This is one side of a 2,440 mm long channel in which a cable chain, 236 mm wide and 58 mm high, is laid down and picked up at up to 3 m/s. Measure from mid-length and from the wall's outer face. The chain's centre line is 125 mm in, and the chain must rest on this part by its edge. Supports at -914, -286, 398 and 1,026 mm have M4 threads 19 and 31 mm in. The chain's fixed end needs two M6 screws at -1,186 and -1,162 mm, 30 mm in. The wall should reach about 130 mm up. A person may push its top inward with 250 N. Hands and cables touch every edge. Volume: 150 a year.

A long angle with a floor strip and a wall suits laser-cut and folded sheet; nothing at this volume pays for a rolled section. In 3 mm sheet the wall stands 4 mm clear of the chain. The 40 mm flange runs 33 mm under it, and the middle stays open for chips.

The top 15 mm of the wall flares outward by 20°. That widens the mouth by 5 mm, so a chain coming down slightly off line is led in. The M4 holes are countersunk so that the chain lies flat.

A push at the top gives 250 × 130 = 32.5 N m, and all of it gathers in the flange around two screws. I choose S355 over S235 for that spot, and it has to be tested. The long edges, the ends and the slots are broken by 0.3 mm. Two 30 x 10 mm slots sit in the wall near the right end.

The model, in build123d:

```python
"""Front tray side. The origin is on the outside corner; the flange points to +y."""

import math
from build123d import *

CLEAR = {4: 4.8, 5: 5.5, 6: 6.6, 8: 9, 12: 13}
SINK_D = 9  # ISO 10642 M4
EDGE_BREAK = 0.3  # cut edges that a hand or a cable meets
SHEET, BEND_R = 3, 3
BEAM_Z = 178  # height of its middle
TUBE = 200
ARM_XS = (-914, -286, 398, 1026)  # two pairs
ARM_TOP = BEAM_Z + TUBE / 2
SLEEPER_T = 12
TRAY_L = 2440
TRAY_W = 250
TRAY_H = 130
TRAY_FLANGE = 40
TRAY_Z = ARM_TOP + SLEEPER_T
TRAY_LIP, TRAY_FLARE = 15, 20  # height and angle of the walls' flared top, which leads the chain in
TRAY_HOLES = (19, 31)  # from the wall
TRAY_SLOT_XS, TRAY_SLOT, TRAY_SLOT_UP = (958, 1056), (30, 10), 57
LINK_H = 58
END_HOLES = (24, 190)
END_HOLES_AT = 34
CHAIN_FIXED = (-1140, TRAY_Z + SHEET + LINK_H / 2)  # x and z of the first pin
DOWN = (Align.CENTER, Align.CENTER, Align.MAX)


def grid(dx, dy, x=0, y=0):
    """Four places at the corners of a rectangle."""
    return [(x + sx * dx / 2, y + sy * dy / 2) for sx, sy in ((-1, -1), (1, -1), (1, 1), (-1, 1))]


def polar(r, degrees):
    return r * math.cos(math.radians(degrees)), r * math.sin(math.radians(degrees))


def bore(d, depth):
    """A hole down from each current place."""
    Cylinder(d / 2, depth, align=DOWN, mode=Mode.SUBTRACT)


ANCHOR_HOLES = grid(*END_HOLES, CHAIN_FIXED[0] - END_HOLES_AT)

knee, lip = Vector(0, TRAY_H - TRAY_LIP), Vector(polar(TRAY_LIP, 90 + TRAY_FLARE))
inner_knee = knee + Vector(SHEET, SHEET * math.tan(math.radians(TRAY_FLARE / 2)))
with BuildPart() as side:
    with BuildSketch(Plane.YZ) as angle:
        Polygon((0, 0), (TRAY_FLANGE, 0), (TRAY_FLANGE, SHEET), (SHEET, SHEET), inner_knee, knee + lip + Vector(polar(SHEET, TRAY_FLARE)),
                knee + lip, knee, align=None)
        for corner, r in (((SHEET, SHEET), BEND_R), ((0, 0), BEND_R + SHEET), (knee, BEND_R), (inner_knee, BEND_R + SHEET)):
            fillet(angle.vertices().sort_by_distance(corner)[0], r)
    extrude(amount=TRAY_L / 2, both=True)
    lengths = side.faces().filter_by(lambda f: abs(f.area - SHEET * TRAY_L) < 1)
    chamfer(ShapeList({e for f in lengths + side.faces().filter_by(Axis.X) for e in f.edges()}), EDGE_BREAK)
    with BuildSketch(Plane.XZ):
        with Locations(*[(x, TRAY_SLOT_UP) for x in TRAY_SLOT_XS]):
            SlotOverall(*TRAY_SLOT)
    extrude(amount=-SHEET, mode=Mode.SUBTRACT)
    chamfer(side.edges(Select.LAST).filter_by(Plane.XZ), EDGE_BREAK)
    with Locations(*[(x, y, SHEET) for x in ARM_XS for y in TRAY_HOLES]):
        CounterSinkHole(CLEAR[4] / 2, SINK_D / 2, SHEET, 90)
    with Locations(*[(x, TRAY_W / 2 + y, SHEET) for x, y in ANCHOR_HOLES[:2]]):  # the chain's fixed end
        bore(CLEAR[6], SHEET)

result = side.part
```
